Two clamps hold a stone slab on a router table, and this is the bar that presses on the stone. Slabs are 10 to 65 mm thick.

An M8 bolt rises from a T-slot in the table, 12 mm outside the slab's edge. Call its axis the datum. A collar nut with an 18 mm flange presses the bar down on it, tightened to 8 N m, which gives about 5 kN. Behind the bolt, away from the stone, an M8 screw with a flat 30 mm head stands on the table. The operator turns it until the bar lies level.

The bar should reach at least 15 mm over the stone and allow the bolt some shift. Keep it narrow at the stone, where the cutter passes. Water and grit everywhere. 400 a year.

The bar is a beam pressed down in its middle by 5 kN. It is laser-cut from 12 mm S235, drilled and tapped for the heel screw, tumbled and powder coated.

The heel thread is 30 mm behind the bolt and the toe ends 32 mm ahead of it, 20 mm over the stone. In the worst case only the tip touches. Then the moment at the bolt is 5000 × 30 × 32 / 62 = 77 N m. Beside the slot 20 mm of the 30 mm width remains, so the stress is 77,400 / (20 × 12² / 6) = 161 MPa. At 10 mm thickness it would be 232 MPa, right at the yield point.

The slot is 10 × 26 mm. It lets the bolt shift 9 mm each way, and the nut's 18 mm flange still bridges it. The toe narrows to 10 mm to leave the cutter room. Corners are rounded to 5 mm for the hands.

The model, in build123d:

```python
"""Work strap."""

import math
from functools import cache
from typing import NamedTuple
from build123d import *

STRAP_W, STRAP_T, STRAP_HEEL, STRAP_TAIL, STRAP_TOE, STRAP_TIP, STRAP_OFF = 30, 12, 30, 42, 32, 10, 12
STRAP_SLOT = (26, 10)
REAM_STOCK = 0.2
REAM_ROOM = 1
PITCH = {3: 0.5, 4: 0.7, 5: 0.8, 6: 1, 8: 1.25, 12: 1.75, 20: 2.5}
DOWN = (0, 0, -1)


class Holes(NamedTuple):
    """Like holes: their mouths, the way in, diameter and depth. Slots also have a run, from centre to centre."""
    at: list
    way: tuple
    d: float
    depth: float
    kind: str = "drill"
    blind: bool = False
    seat: tuple = ()
    sink: float = 0
    run: tuple = ()


def tapped(m, at, way, depth, blind=False):
    return Holes(at, way, m, depth, "tap", blind)


def cut_slots(slots):
    """Cuts slots, with their seats, in the piece being built."""
    for width, depth in filter(None, (slots.seat, (slots.d, slots.depth))):
        with BuildSketch(*[Plane(p, x_dir=slots.run, z_dir=slots.way) for p in slots.at]) as mouths:
            SlotCenterToCenter(Vector(slots.run).length, width)
        extrude(mouths.sketch, depth, mode=Mode.SUBTRACT)


def drill(*tables):
    """Cuts holes in the piece being built. Under a blind thread or reamed hole the core hole goes deeper, and ends in the drill's point."""
    for h in tables:
        if h.kind == "slot":
            cut_slots(h)
            continue
        r = h.d / 2
        mouth, foot = [(r, 0)], [(r, h.depth), (0, h.depth)]
        if h.seat:
            mouth = [(h.seat[0] / 2, 0), (h.seat[0] / 2, h.seat[1]), (r, h.seat[1])]
        if h.sink:
            mouth = [(h.sink / 2, 0), (r, h.sink / 2 - r)]
        if h.blind:
            core, deep = (r - REAM_STOCK / 2, h.depth + REAM_ROOM) if h.kind == "ream" else (r - PITCH[h.d] / 2, h.depth + 3 * PITCH[h.d])
            foot = [(r, h.depth), (core, h.depth), (core, deep), (0, deep + core / math.tan(math.radians(59)))]
        cutter = Solid.revolve(Face(Wire.make_polygon([(x, 0, z) for x, z in [(0, 0), *mouth, *foot]])), 360, Axis.Z)
        with Locations(*[Plane(p, z_dir=h.way).location for p in h.at]):
            add(cutter, mode=Mode.SUBTRACT)


def outline(*corners, mode=Mode.ADD):
    """A polygon through the corners, in the sketch being drawn."""
    area = sum(a[0] * b[1] - a[1] * b[0] for a, b in zip(corners, corners[1:] + corners[:1]))
    Polygon(*(corners if area > 0 else corners[::-1]), align=None, mode=mode)


STRAP_THREAD = tapped(8, [(0, -STRAP_HEEL, STRAP_T)], DOWN, STRAP_T)


@cache
def make_work_strap():
    edge = [(STRAP_W / 2, -STRAP_TAIL), (STRAP_W / 2, STRAP_OFF), (STRAP_TIP / 2, STRAP_TOE)]
    with BuildPart() as strap:
        with BuildSketch() as blank:
            outline(*edge, *[(-x, y) for x, y in edge[::-1]])
            fillet(blank.vertices(), 5)
            SlotOverall(*STRAP_SLOT, rotation=90, mode=Mode.SUBTRACT)
        extrude(amount=STRAP_T)
        drill(STRAP_THREAD)
    return strap.part


result = make_work_strap()
```
